Design the cross plate that closes the front of a small vehicle's chassis and carries its sliding bumper. Heights are from the floor, widths from the centreline.

- Side walls: inner faces at 354 mm each side. Deck underside: 280 high.
- Two 20 mm guide rods butt against the rear face at 262 mm each side, 96 high. Their ends are tapped M8.
- At 232 mm each side it holds a 20 mm rubber pad with an M6 stud at 117, an M12 x 1 switch at 96, and a 20 mm cable grommet at 146.
- When pushed, the bumper slides back through the plate's plane, by up to 310 mm. It tapers toward its nose, so over the whole stroke it fills 284 to 347 mm each side, up to 158 high.
- A 23 kg ballast block, 410 wide and 180 high, hangs on the rear face from 35 mm up.
- At rest the bumper's springs press it on each pad with 7 N.

Annual need: 200.

The bumper has to pass where a plain rectangle would stand, so the plate is a T. Above 161 mm it fills the space between the side walls. Below that it narrows to 278 mm each side. That leaves 3 mm over the bumper and, at the end of its stroke, 6 mm beside it, and the rods' ends, which reach out to 272, still have plate behind them.

I laser-cut it from 6 mm S235 and weld it to the deck and both side walls. The spring forces are small. The plate mainly has to hold the ballast and keep the rods in place.

The rods are screwed on through 9 mm holes, which allow for a welded chassis. The pads and switches go into threads in the plate itself, so they need no brackets. At 21 mm between centres, the pad stays 5 mm clear of the switch barrel. The lower edge is 25 mm above the floor.

The model, in CadQuery:

```python
"""Front plate."""

import cadquery as cq

CLEAR = {3: 3.4, 4: 4.5, 5: 5.5, 6: 6.6, 8: 9, 10: 11, 12: 13.5}  # ISO 273
BUSHING_D = 20  # cable bushing
SENSOR_D = 12
HALF = 360  # half the width
DECK_Z, DECK_T = 290, 10
UNDER = DECK_Z - DECK_T
SKIRT_Z = 25
SKIRT_T = 6
BAND_H = 124
BUMPER_Z = 96
GUIDE_Y = 262
PAD_Z = 117
BAND_SLOT_Y = 278
BUMPER_SWITCH_Y = 232
BUMPER_CABLE_Z = 146


def make_front_plate():  # the bumper's band slides in past its lower corners
    side, slot = HALF - SKIRT_T, BUMPER_Z + BAND_H / 2 + 3
    half = [(BAND_SLOT_Y, SKIRT_Z), (BAND_SLOT_Y, slot), (side, slot), (side, UNDER)]
    outline = half + [(-y, z) for y, z in reversed(half)]
    plate = cq.Workplane("YZ").polyline(outline).close().extrude(SKIRT_T)
    for d, y, z in (
        (CLEAR[8], GUIDE_Y, BUMPER_Z),
        (6, BUMPER_SWITCH_Y, PAD_Z),
        (SENSOR_D, BUMPER_SWITCH_Y, BUMPER_Z),
        (BUSHING_D, BUMPER_SWITCH_Y, BUMPER_CABLE_Z),
    ):
        plate = plate.cut(
            cq.Workplane("YZ").pushPoints([(-y, z), (y, z)]).circle(d / 2).extrude(SKIRT_T)
        )
    return plate


result = make_front_plate()
```
